The front of a robot's brush head has to carry the brush's spindle in two 12 x 24 x 6 bearings and a 15 x 24 x 5 lip seal, and close the motor housing behind it; 60 are made a year. From the housing's front seam, which is 65 mm across and 62 mm over two flats at its sides, a 54 mm spigot reaches 12 mm forward with three M3 threads 6.5 mm from the seam, at 80°, 200° and 320°; the bearings lie from 33 to 39 and from 55 to 61 mm, the spindle is 15 mm thick behind them and carries a 15 mm sleeve in front, on which the seal runs, and a turning hexagon begins at 70.5 mm. Brush and tool load the spindle with about 21 N, 158 mm from the seam, in dust, and the head hangs at the end of a long arm, so mass counts.

The overhung brush puts 20.6 x 122 / 22 = 114 N on the front bearing. Acetal carries that easily, is half as heavy as aluminium, and turns well, so bearing seats and spigot bore come off a lathe.

The bearing bore is 24 mm with a lip of 21 mm behind the rear bearing. A circlip groove holds the front one, and the same bore goes on to seat the seal against dust. The neck round it is 32 mm across: 4 mm of wall, and 3.4 mm at the groove. It ends at 69.5 mm, 1 mm short of the hexagon.

The rear takes the spigot in a 54 mm bore and meets the seam at its 65 mm diameter, so it stands 1.5 mm proud of the housing's two flats. Three countersunk screws go in from the side, where the wall is 5 mm thick.

Between the two the outside tapers. The inside tapers with it as far as 31 mm from the seam, which leaves about 3 mm of wall. From there to 44 mm the cone is solid round the rear bearing, 9 to 14 mm thick, and about 24 g of its 70 g sit there. That is too heavy for the end of a long arm: the front bearing has the higher load and sits in 4 mm of wall. The taper must end at 34 mm from the seam, where it is 50 mm across, and step down to the 32 mm neck by 36 mm: in CONE_OUTSIDE, (21, 126) and (16, 128) become (25, 116) and (16, 118). This takes off about 11 g and leaves 3 mm of wall in front of the hollow. The brush bends the neck with 20.6 x 122 = 2500 N mm, only about 1 MPa.

CAD program (FreeCAD, mm):

```python
"""Nose cone. z runs forward along the spindle, and the housing's seam is at z = 82."""

import FreeCAD as App
import Part
from FreeCAD import Vector

CLEAR = {2: 2.4, 3: 3.4, 4: 4.5, 5: 5.5, 6: 6.6}
SINK = 2.24  # ISO 10642 head, in diameters
LEAD = 0.5
BEARING_D = 24
BEARING_W = 6
LIP_D = 21
BORE_GROOVE = (25.2, 1.3)
HEAD_SEAM = 82
SEAM_R = 32.5
SPIGOT_D = 54
CONE_SCREWS, CONE_SCREW_Z = (80, 200, 320), 88.5
CONE_OUTSIDE = [(SEAM_R, HEAD_SEAM), (31, 101), (21, 126), (16, 128), (16, 150.5), (15, 151.5)]
CONE_ROOM, CONE_LIP = 103, 113
SPINDLE_BEARINGS = (115, 137)


def section(points):
    """Half the section of a round piece, as (radius, z)."""
    corners = [Vector(r, 0, z) for r, z in points]
    return Part.Face(Part.makePolygon(corners + corners[:1]))


def sunk(d, depth):
    """A clearance hole below z = 0 for a countersunk screw."""
    profile = section([(0, 1), (SINK * d / 2 + 1, 1), (CLEAR[d] / 2, (CLEAR[d] - SINK * d) / 2), (CLEAR[d] / 2, -depth), (0, -depth)])
    hole = profile.revolve(Vector(0, 0, 0), Vector(0, 0, 1), 360)
    return hole.rotated(Vector(0, 0, 0), Vector(0, 0, 1), 45)


def radial(angle, radius, z):
    """A place on a round piece whose z points outward."""
    turn = App.Placement(Vector(0, 0, 0), App.Rotation(Vector(0, 0, 1), angle))
    return turn * App.Placement(Vector(radius, 0, z), App.Rotation(Vector(0, 1, 0), 90))


def round_body(outside, inside):
    """The section between an outside and an inside outline, both running up z."""
    return section(outside + inside[::-1])


def bearing_bore(seat, shoulder, end):
    """A 6901 pair's bore from its lip to its mouth, with the DIN 472 groove behind the seal's seat."""
    r, groove = BEARING_D / 2, BORE_GROOVE[0] / 2
    return [(LIP_D / 2, seat), (r, seat), (r, shoulder), (groove, shoulder), (groove, shoulder + BORE_GROOVE[1]), (r, shoulder + BORE_GROOVE[1]), (r, end - LEAD), (r + 0.3, end)]


SPINDLE_SHOULDER = SPINDLE_BEARINGS[1] + BEARING_W
CONE_REAR = [(SPIGOT_D / 2 + LEAD, HEAD_SEAM), (SPIGOT_D / 2, HEAD_SEAM + LEAD), (SPIGOT_D / 2, CONE_ROOM), (SPIGOT_D / 2 - 4, CONE_LIP), (LIP_D / 2, CONE_LIP)]
CONE_FRONT = bearing_bore(SPINDLE_BEARINGS[0], SPINDLE_SHOULDER, CONE_OUTSIDE[-1][1])
CONE_SCREW_R = 31.6

cone = round_body(CONE_OUTSIDE, CONE_REAR + CONE_FRONT).revolve(Vector(0, 0, 0), Vector(0, 0, 1), 360)
for a in CONE_SCREWS:
    screw = sunk(3, 8).transformed(radial(a, CONE_SCREW_R, CONE_SCREW_Z).toMatrix())
    cone = cone.cut([screw], 1e-5)

result = cone
Part.show(result)
```
